- Keeps the drain valve's piston in place at the bottom of a compressed air filter's water bowl, and limits its rise.
- Datum: a flat ledge in the bowl, 11.8 mm bore, surrounded by a female thread M17 × 1, 3.5 deep.
- Piston: four guide lugs, 13.5 across, moving up and down on the axis. Its top face must stop 2.9 above the ledge.
- Push on the stop: 1 N from a spring, about 30 N when the drain is screwed shut by hand.
- Water with some dirt must run down past it freely.
- Fitted from above through the bowl's bore, some 90 mm deep and narrowing to 22.3 mm, with a long key.
- Always wet and oily. 50,000 a year.

It is a threaded ring with a cross over it. Acetal tolerates water and oil, lets the lugs slide, and takes its thread in the mould.

The ring has a 14 mm bore, which gives the lugs 0.25 mm of play on each side, and stands on the ledge. Two crossed bars have their undersides at 2.9 mm, and so form the stop. They are 2.4 mm wide and 1.7 mm deep. With 15 N on each, taken at mid-span and built in at the ends, the stress is 15 × 14 / 8 / 1.16 = 23 MPa.

The four openings between the bars add up to about 93 mm², so dirt is unlikely to bridge them. The same cross takes a forked key from above, which saves separate key slots. At 4.6 mm the cage stands 1.1 mm proud of its thread, where the key can find it.

The part in OpenSCAD (millimetres):

```openscad
// Drain cage. Heights count from the drain's lower end; the bowl's ledge is at CAGE_Z.

$fn = 96;

CAGE_Z = 19.4;
CAGE_BORE = 14;
CAGE_THREAD = [17, 1];
PISTON_DROP = 1.4;

PISTON_T = 1.5;
PISTON_Z = CAGE_Z + PISTON_DROP;
CAGE_ROOF = PISTON_Z + PISTON_T;
CAGE_TOP = CAGE_ROOF + 1.7;

module band(r0, r1, z0, z1) {
    translate([r0, z0])
        square([r1 - r0, z1 - z0]);
}

// Its cross stops the piston and takes a forked key
module cage() {
    rotate_extrude()
        band(CAGE_BORE / 2, CAGE_THREAD[0] / 2, CAGE_Z, CAGE_TOP);
    translate([0, 0, CAGE_ROOF])
        linear_extrude(CAGE_TOP - CAGE_ROOF)
            for (a = [0, 90])
                rotate(a)
                    square([CAGE_BORE + 1, 2.4], center = true);
}

cage();
```
